Fitters stand on a small platform on the side of a crane girder to reach a terminal box. Three brackets, each 12 mm thick and 660 mm long, stick out from the girder's web 850 mm apart, and joists join them 330 mm out. The part lies on these and bears the people, the railing and the box. The railing's hollow toe boards, 100 mm high, 40 mm wide and 3 mm thick, are welded onto the part's edges and reach 15 mm in: one of 1,900 mm along the outer edge, across all three brackets, and two of 250 mm at each end. The box stands on four M10 bolts, 320 mm either side of the middle bracket, 91 and 311 mm from the web. Reckon with 1.5 kN under one foot and oily boots; ten platforms are built a year.

Oily boots call for tread plate, here 5 mm thick in S235, laser-cut and welded to web, brackets and joists.

The joists halve the span to 330 mm; beyond them, the long toe board bears the plate's outer edge. If a strip as wide as its span carries the foot, the stress is (1,500 × 330 / 4) / (330 × 5² / 6) = 90 MPa, which 5 mm bears easily.

The plate is 660 mm deep, like the brackets, and 2,060 mm long. It overhangs the outer brackets by 174 mm, which gives standing room at both ends of the box. The toe boards there keep the middle of a 100 mm wide boot within 109 mm of the bracket. If the 250 mm beside one toe board carries the foot, the stress is 1,500 × 109 / (250 × 5² / 6) = 157 MPa. That is more than between the joists, but still under the 235 MPa at which S235 yields.

Four 11 mm holes take the box's bolts with 1 mm of play. They are cut with the outline, so nobody drills at height.

CAD program (build123d, mm):

```python
"""Platform floor. The edge at y = -330 meets the girder's web, the middle bracket lies under x = 0, and the tread faces +z."""

from build123d import *

GIRDER_PITCH = 5300
WEB_T = 8
WEB_Y = 275
FLOOR_T = 5
WALK_Y = GIRDER_PITCH / 2 + WEB_Y + WEB_T / 2
PLATFORM_L = 2060
PLATFORM_W = 660
BOX_FEET = [(x, y) for x in (-320, 320) for y in (-110, 110)]
PLATFORM_BOX_Y = -3130


def pierce(d, points):
    """Round holes in the sketch at hand."""
    with Locations(*points):
        Circle(d / 2, mode=Mode.SUBTRACT)


def plate(outline, thickness, *holes):
    """A plate about z = 0. Each hole pattern is (diameter, points)."""
    with BuildPart() as part:
        with BuildSketch():
            Polygon(*outline, align=None)
            for d, points in holes:
                pierce(d, points)
        extrude(amount=thickness / 2, both=True)
    return part.part


def corners(x0, x1, y0, y1):
    return [(x0, y0), (x1, y0), (x1, y1), (x0, y1)]


def flat(length, width, thickness, *holes):
    return plate(corners(-length / 2, length / 2, -width / 2, width / 2), thickness, *holes)


result = flat(PLATFORM_L, PLATFORM_W, FLOOR_T, (11, [(x, y - PLATFORM_BOX_Y - WALK_Y - PLATFORM_W / 2) for x, y in BOX_FEET]))
```
